Two inner busbars at 690 V lie side by side in a trunking length and must not slide along it, either when fitters push a joint together or when the length stands on end and the inner conductors' 3.7 kg rests on the stops. At each of four places, 1,600 a year, both bars present a 45 degree shoulder whose insulated surface passes x = 67.6 at z = 60 and leans towards the middle as it goes down, with x from the unit's middle and z from mid-height. The stop is carried by the flat underside of an insulating brace at z = 68.5, whose pocket for another live conductor ends at x = 52.75; below is an insulated bar edge at z = 55.25, and the outer bars leave y = ±7.25 free about the centreline.

The stop sits between live conductors of different phases, so it has to insulate as well as hold. Pultruded glass-polyester does both, and a plain 12 x 12 section can be sawn to length with no tooling. It is bonded under the brace.

One end is square and lines up with the end of the pocket at x = 52.75. The other is sawn at 45 degrees to match the shoulders. The length is 16.75 at half height, which leaves about 0.6 mm of play along the run for assembly.

At 12 wide it reaches both inner bars and stays 1.25 mm clear of the outer ones on each side. At 12 high it comes down to z = 56.5, far enough to catch the shoulders below z = 60 and still 1.25 mm above the bar edge beneath. With the length on end the load is 3.7 kg x 9.81 = 36 N; the fitters' push is still to be tested.

The model, in build123d:

```python
"""Bar stop, the right way up for a place above the bars: x runs from its square end, 52.75 from the unit's middle,
and z from its own half height, 62.5 above the unit's mid-height."""

from build123d import *

SHEET = 1.5
HEIGHT = 140
OUTER_LAP = 104
INNER_GAP = 16
STOP_W, STOP_H, STOP_PLAY = 12, 12, 1
FLANGE_Z = HEIGHT / 2 - SHEET  # underside of the brace, which lies on the housing's flanges
POCKET_L = OUTER_LAP + 1.5
STOP_L = FLANGE_Z - STOP_H / 2 + INNER_GAP / 2 - STOP_PLAY - POCKET_L / 2  # at half height

h = STOP_H / 2
with BuildPart() as stop:
    with BuildSketch(Plane.XZ):
        Polygon((0, -h), (STOP_L - h, -h), (STOP_L + h, h), (0, h), align=None)
    extrude(amount=STOP_W / 2, both=True)

result = stop.part
```
